The cap closes the top of an egg-shaped toy quadcopter (half axes 25 mm across, 32 mm up) from a seam 22 mm above the egg's middle. Measured from that seam and the centre line, the shell's deck lies 0.6 mm lower, with 1.4 x 4 mm thread-forming screws from below at 14.4 mm left, right and front, and at 15.4 mm to the rear, where the deck has a 3.3 mm hole, 2.2 mm deep. Each screw passes through 1.2 mm of deck. Four arms at 45° to the front turn on 1.2 x 14 mm pins, 15.4 mm out and 0.6 mm under the seam. Each arm is cut from the egg's own skin, is 9.3 mm wide at the hinge and has two cheeks there, whose heels sweep 3.45 mm about the pin. The cap must hold the pins down and stop the arms at 86°; a bad landing puts about 60 N on each stop. A circuit board, its top 0.2 mm above the seam and its rear edge 13.6 mm from the centre line, carries a lamp 5.8 mm and an upright USB socket of 7.5 x 2.6 x 5 mm 11.4 mm to the rear; the plug's grip is 10.6 x 7 mm, and pulling it must not lift the board. Yearly need: 60,000.

Everything the cap does can be shaped along one direction, so it is an ABS injection moulding with a straight pull and no slides. The wall is 1.1 mm.

Thick pads cross the four hinges. They shut the pins in and back the notches in which the arms stop; the top of each notch has the form of the open arm's back, so the stop bears on a surface and not on an edge.

Three 3.1 mm bosses reach down to the deck. A fourth, at the rear, is longer: a spigot that enters the deck's hole, so the cap fits only one way round. The recess for the plug is 11.6 x 8 mm at its floor, 0.5 mm clear of the grip all round, with an 8.2 x 3.3 mm opening for the socket. A lip ends 0.05 mm above the board's rear edge and holds it when the plug is pulled. The lamp shines through a 1.2 mm hole.

The upright faces of the pads, the notches and the spigot have 0.55° of draft, about 0.03 mm over their height. Without it they would miss the 0.5° that a straight pull needs, and scrape along the core. The pads and the spigot are thickest at the root and the notches widen toward the seam, so neither the arms nor the deck's hole lose any play. Only faces under 1 mm high, such as the bosses' last 0.6 mm, are left upright.

CAD program (build123d, mm):

```python
"""Cap, drawn about the egg's middle: z is up, the seam lies at z = 22 and the rear toward +y."""

import functools
import math
from build123d import *

EGG_R, EGG_H = 25, 32  # half axes of the skin
CAP_WALL = 1.1
DECK_T = 1.2
DRAFT = 0.55
TAPER = math.tan(math.radians(DRAFT))
CAP_Z = 22  # cap seam
DECK_Z = 21.4
CAP_LAND = 0.3
ARM_ANGLES = (225, 315, 45, 135)  # front left, front right, rear right, rear left
SLOT_W = 10
PRY_NOTCH = (5, 0.5, 0.8)  # in the rear of the cap's rim
SCREW_L = 4
PILOT_D = 1.1
PILOT_DEPTH = 3.7
BOSS_D = 3.1
CAP_SCREWS = [(-14.4, 0), (14.4, 0), (0, -14.4)]  # with the spigot's, one on each side of every hinge
SPIGOT_Y = 15.4
SPIGOT_L = 2.2
TRAY_R = 12.6
HINGE_R, SWING = 15.4, 86
PIN_D = 1.2
PIN_SEAT_D, PIN_SEAT_L = 1.26, 14.3
PIN_PAD_FROM = 13.5
PIN_PAD_BESIDE = 3.2
PIN_PAD_OVER = 4.4
CHEEK_R = 2.4
CHEEK_GAP = 5.2
ROOT_PLAY = 0.32
HEEL_DROP, HEEL_END, HEEL_TOP = 1.7, 3, (3.2, 1.2)  # inward from the pin and under it
BOARD_T = 0.8
BOARD_TAB = (8.4, 13.6)
PORT_Y = 11.4
PORT, PORT_RECESS, PORT_FLOOR = (8.2, 3.3), (11.6, 8), 28  # opening for the socket, and room for a micro-B plug's grip of 10.6 x 7
BOARD_LIP, BOARD_LIP_GRIP, BOARD_LIP_GAP = (2.4, 1.5), 0.4, 0.05  # on the cap's rear boss; it holds the board's tab down as the plug is pulled
LAMP_Y, LAMP_HOLE = 5.8, 1.2  # the status lamp shines up through the cap
HINGE_Z = CAP_Z - PIN_D / 2
SPIGOT_END = DECK_Z - SPIGOT_L
CAP_PILOT = SCREW_L - DECK_T + 0.6
BOARD_TOP = DECK_Z + BOARD_T
FAR = 30  # beyond the skin
SECTION = Plane(origin=(0, 0, 0), x_dir=(1, 0, 0), z_dir=(0, -1, 0))  # radius and height


def on_ellipse(z, r=EGG_R, h=EGG_H):
    return r * math.sqrt(1 - (z / h) ** 2)


def prism(plane, outline, start, end):
    """An outline on a plane, extruded from start to end along the plane's normal."""
    with BuildPart() as solid:
        with BuildSketch(plane.offset(start)):
            Polygon(*outline, align=None)
        extrude(amount=end - start, dir=plane.z_dir)
    return solid.part


def block(xs, ys, zs):
    """A box between two values on each axis."""
    return Solid.make_box(*(abs(b - a) for a, b in (xs, ys, zs)), Plane((min(xs), min(ys), min(zs))))


def turned(outline):
    """An outline of (radius, height), revolved about z."""
    with BuildPart() as solid:
        with BuildSketch(SECTION):
            Polygon(*outline, align=None)
        revolve(axis=Axis.Z)
    return solid.part


def post(x, y, d, start, end):
    """A round post or core pin of diameter d at start, which grows by the draft toward end."""
    grown = d / 2 + abs(end - start) * TAPER
    return turned([(0, start), (d / 2, start), (grown, end), (0, end)]).moved(Location((x, y, 0)))


def pilot(x, y, face, way, depth=PILOT_DEPTH):
    """Pilot hole for a screw, with its lead-in, from a face upward (way 1) or downward (-1)."""
    mouth = PILOT_D / 2 + PILOT_DEPTH * TAPER / 2
    outline = [(0, -0.1), (PILOT_D / 2 + 0.3, -0.1), (mouth, 0.2), (mouth - depth * TAPER, depth), (0, depth)]
    return turned([(r, face + way * z) for r, z in outline]).moved(Location((x, y, 0)))


def at_arms(shape):
    """A copy of a shape at each of the four arms."""
    return [shape.rotate(Axis.Z, angle) for angle in ARM_ANGLES]


@functools.cache
def egg(inset=0):
    """The skin, or a surface that lies inset below it, as a solid."""
    with BuildPart() as solid:
        Sphere(EGG_R - inset, rotation=(0, 90, 0))
        scale(by=(1, 1, (EGG_H - inset) / (EGG_R - inset)), about=(0, 0, 0))
    return solid.part.rotate(Axis.Z, ARM_ANGLES[2])


def pin_pad(height):
    """Pad across one hinge, over the cap seam; it grows by the draft toward its root."""
    with BuildPart() as pad:
        with BuildSketch(Plane.XY.offset(CAP_Z)):
            with Locations((PIN_PAD_FROM, 0)):
                Rectangle(FAR - PIN_PAD_FROM, SLOT_W + 2 * PIN_PAD_BESIDE, align=(Align.MIN, Align.CENTER))
        extrude(amount=height, taper=-DRAFT)
    return pad.part


def pin_room(d, length):
    return Solid.make_cylinder(d / 2, length, Plane((HINGE_R, -length / 2, HINGE_Z), z_dir=(0, 1, 0)))


def notch_slab(half, way):
    """Between two faces that lie half from the middle at the pads' top and part (way 1) or close (-1) by the draft toward the seam."""
    at = lambda z: half + way * (CAP_Z + PIN_PAD_OVER - z) * TAPER
    return prism(Plane.YZ, [(-at(0), 0), (at(0), 0), (at(EGG_H), EGG_H), (-at(EGG_H), EGG_H)], 0, FAR + 1)


def over_cheeks(outline):
    """An outline of (radius, height) across the two strips of a slot in which the arm's cheeks run."""
    with BuildPart() as strips:
        add(prism(SECTION, outline, -SLOT_W / 2, SLOT_W / 2))
        add(notch_slab(CHEEK_GAP / 2 - ROOT_PLAY, -1), mode=Mode.SUBTRACT)
    return strips.part


def opened():
    """Swings an arm from folded to open."""
    return Location((HINGE_R, 0, HINGE_Z)) * Location((0, 0, 0), (0, -SWING, 0)) * Location((-HINGE_R, 0, -HINGE_Z))


def heel(grow=0):
    """Top, tip and root of the heel on the folded arm, or of its outline grown about the pin."""
    points = [HEEL_TOP, (HEEL_END, HEEL_DROP), (math.sqrt(CHEEK_R ** 2 - HEEL_DROP ** 2), HEEL_DROP)]
    return [about_hinge(math.hypot(inward, under) + grow, 180 + math.degrees(math.atan2(under, inward)) - SWING) for inward, under in points]


def cap_notch():
    """Notch for one arm, with room for its heels; its top has the form of the open arm's back, and is the open stop."""
    half, top = SLOT_W / 2, heel(ROOT_PLAY)[0]
    with BuildPart() as notch:
        add(block((TRAY_R, FAR), (-half, half), (HINGE_Z - 1, EGG_H)))
        add(egg(-0.02).moved(opened()), mode=Mode.INTERSECT)
        add(pin_room(2 * (CHEEK_R + ROOT_PLAY), 2 * half))
        add(over_cheeks([(HINGE_R, HINGE_Z), about_hinge(CHEEK_R + ROOT_PLAY - 0.05, 85), top, (TRAY_R, top[1]), (TRAY_R, HINGE_Z)]))
        add(notch_slab(SLOT_W / 2 - CAP_Z * TAPER, 1), mode=Mode.INTERSECT)  # the notch's sides, with their draft
    return notch.part


def port_well(size, grow, low):
    """Recess or opening for the charging socket in the rear of the cap, from the height low upward."""
    with BuildPart() as well:
        with BuildSketch(Plane.XY.offset(low)):
            with Locations((0, PORT_Y)):
                RectangleRounded(size[0] + 2 * grow, size[1] + 2 * grow, 0.8 + grow)
        extrude(amount=EGG_H - low, taper=-1)
    return well.part


def pry_notch():
    width, depth, height = PRY_NOTCH
    return block((-width / 2, width / 2), (on_ellipse(CAP_Z + CAP_LAND) - depth, FAR), (CAP_Z, CAP_Z + height))


@functools.cache
def make_cap():
    with BuildPart() as room:
        add(egg(CAP_WALL))
        add(at_arms(pin_pad(PIN_PAD_OVER)), mode=Mode.SUBTRACT)
        add([post(x, y, BOSS_D, CAP_Z, 28) for x, y in (*CAP_SCREWS, (0, SPIGOT_Y))], mode=Mode.SUBTRACT)
        add(port_well(PORT_RECESS, CAP_WALL, PORT_FLOOR - CAP_WALL), mode=Mode.SUBTRACT)
        with BuildSketch(Plane.XY.offset(BOARD_TOP + BOARD_LIP_GAP)):
            with Locations((0, BOARD_TAB[1] - BOARD_LIP_GRIP)):
                Rectangle(*BOARD_LIP, align=(Align.CENTER, Align.MIN))
        extrude(amount=PORT_FLOOR - BOARD_TOP, taper=-DRAFT, mode=Mode.SUBTRACT)
    with BuildPart() as cap:
        add(egg())
        add(Solid.make_cylinder(on_ellipse(CAP_Z + CAP_LAND), EGG_H, Plane.XY.offset(CAP_Z)), mode=Mode.INTERSECT)
        add(room.part, mode=Mode.SUBTRACT)
        with BuildSketch(Plane.XY.offset(DECK_Z)):  # the bosses reach down to the deck
            with Locations(*CAP_SCREWS):
                Circle(BOSS_D / 2)
        extrude(amount=CAP_Z - DECK_Z)
        spigot = [(0, SPIGOT_END), (BOSS_D / 2 - 0.3, SPIGOT_END), (BOSS_D / 2 - (CAP_Z - SPIGOT_END - 0.3) * TAPER, SPIGOT_END + 0.3), (BOSS_D / 2, CAP_Z), (0, CAP_Z)]
        add(turned(spigot).moved(Location((0, SPIGOT_Y, 0))))
        add(at_arms(cap_notch()), mode=Mode.SUBTRACT)
        add(at_arms(pin_room(PIN_SEAT_D, PIN_SEAT_L)), mode=Mode.SUBTRACT)
        add([port_well(PORT_RECESS, 0, PORT_FLOOR), port_well(PORT, 0, CAP_Z + 2), post(0, LAMP_Y, LAMP_HOLE, PORT_FLOOR, EGG_H), pry_notch()], mode=Mode.SUBTRACT)
        add([*[pilot(x, y, DECK_Z, 1, CAP_PILOT) for x, y in CAP_SCREWS], pilot(0, SPIGOT_Y, SPIGOT_END, 1, CAP_PILOT)], mode=Mode.SUBTRACT)
    return cap.part


def about_hinge(r, angle):
    return HINGE_R + r * math.cos(math.radians(angle)), HINGE_Z + r * math.sin(math.radians(angle))


result = make_cap()
```
